Inside a humanoid's head, this part stands on the nodding neck joint and carries the camera and the head's shell.

- Datum: the nodding axis. The joint's flat top is 35 mm above it, 3 mm thick, with four 2.9 mm holes on a 22 mm circle, at 45° to the front. Screws come up from below.
- Camera: its rear face is 33 mm ahead of the axis, with two M3 threads 36 mm apart at height 110 mm. They are 6.5 mm deep.
- Shell: three M3 inserts face forward, 30 mm ahead of the axis. Two are at ±17 mm, height 78 mm; one is in the middle at 135 mm.
- Load in a sudden stop or bump: 75 N forward or back at camera height.
- Room: 60 mm wide, up to height 150 mm.

Build rate: five a year.

The camera's rear face and the shell's inserts lie 3 mm apart, so one 3 mm sheet fits between them and serves both. I laser-cut it from 5052, which bends well, and fold it once into an L, 52 mm wide. The upright reaches 143 mm. The foot runs back over the joint's top to 18 mm behind the axis.

At the front pair of foot screws, 75 N acts 73.5 mm higher and gives 5.5 N m. Less the two holes, 47 mm of width remain, with a modulus of 70 mm³, so the stress is about 78 MPa. 5052-H32 bears that comfortably.

The screws come from below, so I tap the foot M2.5 and need no nuts inside the head. The upright has only 3.4 mm clearance holes: camera screws pass from behind, shell screws from the front. The bend has a 3 mm inside radius, equal to the sheet, to avoid cracks.

The part in build123d (millimetres):

```python
"""Head bracket. Stands on the neck fork, and carries camera and skull"""

import math
from build123d import *

CLEAR = {2.5: 2.9, 3: 3.4, 4: 4.5, 5: 5.5}  # ISO 273 medium
DISC_PCD = 22
SHEET = 3
BEND_R = 3
FORK_WEB = 32
FORK_OUT = FORK_WEB + SHEET
EYE_Z = 110
CAMERA_Y = -33
CAMERA_HOLE = 18
BRACKET_W, BRACKET_FOOT, BRACKET_TOP, POSTS = 26, 18, 143, [(-17, 78), (17, 78), (0, 135)]
X, Y, Z = Vector(1, 0, 0), Vector(0, 1, 0), Vector(0, 0, 1)
BOTH = (1, -1)


def ring(diameter, count, start=None):
    first = 180 / count if start is None else start
    return [(diameter / 2 * math.cos(t), diameter / 2 * math.sin(t)) for t in (math.radians(first + 360 * k / count) for k in range(count))]


def on(axis, level, spots):
    """Spots in a plane across an axis as points: (y, z) across X, (x, z) across Y, (x, y) across Z."""
    return [Vector(level, u, v) if axis.X else Vector(u, level, v) if axis.Y else Vector(u, v, level) for u, v in spots]


DISC = ring(DISC_PCD, 4)
CAMERA_HOLES = [(s * CAMERA_HOLE, EYE_Z) for s in BOTH]
CUT = Mode.SUBTRACT
UNDER = (Align.CENTER, Align.CENTER, Align.MAX)


def outline(*corners):
    """A sketch through corners (u, v, radius)."""
    with BuildSketch() as sketch:
        Polygon(*[c[:2] for c in corners], align=None)
        for u, v, radius in corners:
            if radius:
                fillet(sketch.vertices().sort_by_distance((u, v, 0))[0], radius)
    return sketch.sketch


def slab(sketch, axis, a, b, mode=Mode.ADD):
    """Extrudes a sketch along an axis from a to b."""
    a, b = sorted((a, b))
    plane = Plane.YZ.offset(a) if axis.X else Plane.XZ.offset(-a) if axis.Y else Plane.XY.offset(a)
    return extrude(plane * sketch, amount=b - a, dir=axis, mode=mode)


def mouths(points, out):
    return Locations(*[Plane(p, z_dir=out).location for p in points])


def drill(points, out, diameter, depth):
    with mouths(points, out):
        Cylinder(diameter / 2, depth, align=UNDER, mode=CUT)


base, back = FORK_OUT + SHEET, CAMERA_Y + SHEET
with BuildPart() as part:
    slab(outline((BRACKET_FOOT, FORK_OUT, 0), (BRACKET_FOOT, base, 0), (back, base, BEND_R), (back, BRACKET_TOP, 0), (CAMERA_Y, BRACKET_TOP, 0), (CAMERA_Y, FORK_OUT, BEND_R + SHEET)), X, -BRACKET_W, BRACKET_W)
    drill(on(Z, base, DISC), Z, 2.5, SHEET)
    drill(on(Y, back, CAMERA_HOLES + POSTS), Y, CLEAR[3], SHEET)

result = part.part
```
